A trolley hangs through the slot in the underside of an aluminium crane rail. Small rollers must keep its body from rubbing on the slot's anodised lips as an operator pushes the crane by hand.

The slot is 26 mm wide. Each roller turns on an upright hardened pin, 8 mm in diameter, on the slot's centre line, in a notch 14 mm high. It should touch only one lip at a time. Nobody will grease it once the rail is closed.

In normal use the side force is a few tens of newtons. When the bridge hits its end stops, one roller may take 700 N for an instant. Yearly need: 480.

With no grease and an anodised track, acetal suits: it slides on a hardened pin dry and doesn't scratch the lips. That lets the roller be its own bearing, a single turned piece.

The tread is 25 mm in diameter, which leaves 0.5 mm to each lip in the 26 mm slot. The roller can therefore roll on one lip without dragging on the other. It is 13.6 mm high, 0.4 less than the notch, so it turns freely between the notch's faces.

The bore is 8.1 mm on the 8 mm pin. Tread and bore are cut in one chucking, so they run true to each other. At the end-stop load the bore sees 700 / (8.1 x 13.6) = 6.4 MPa, which acetal stands for a moment.

Both outer edges have 1 mm chamfers, which leave no sharp corner to dig into a lip if the trolley tilts. When the trolley is fed in, the round tread itself leads the roller into the slot.

The part in CadQuery (millimetres):

```python
"""Side roller."""

import cadquery as cq

ROLLER_D = 25
ROLLER_BORE = 8.1
ROLLER_H = 14

r, h = ROLLER_D / 2, ROLLER_H - 0.4

result = (
    cq.Workplane("XY")
    .circle(r)
    .circle(ROLLER_BORE / 2)
    .extrude(h)
    .edges("%CIRCLE")
    .edges(cq.selectors.RadiusNthSelector(-1))
    .chamfer(1)
)
```
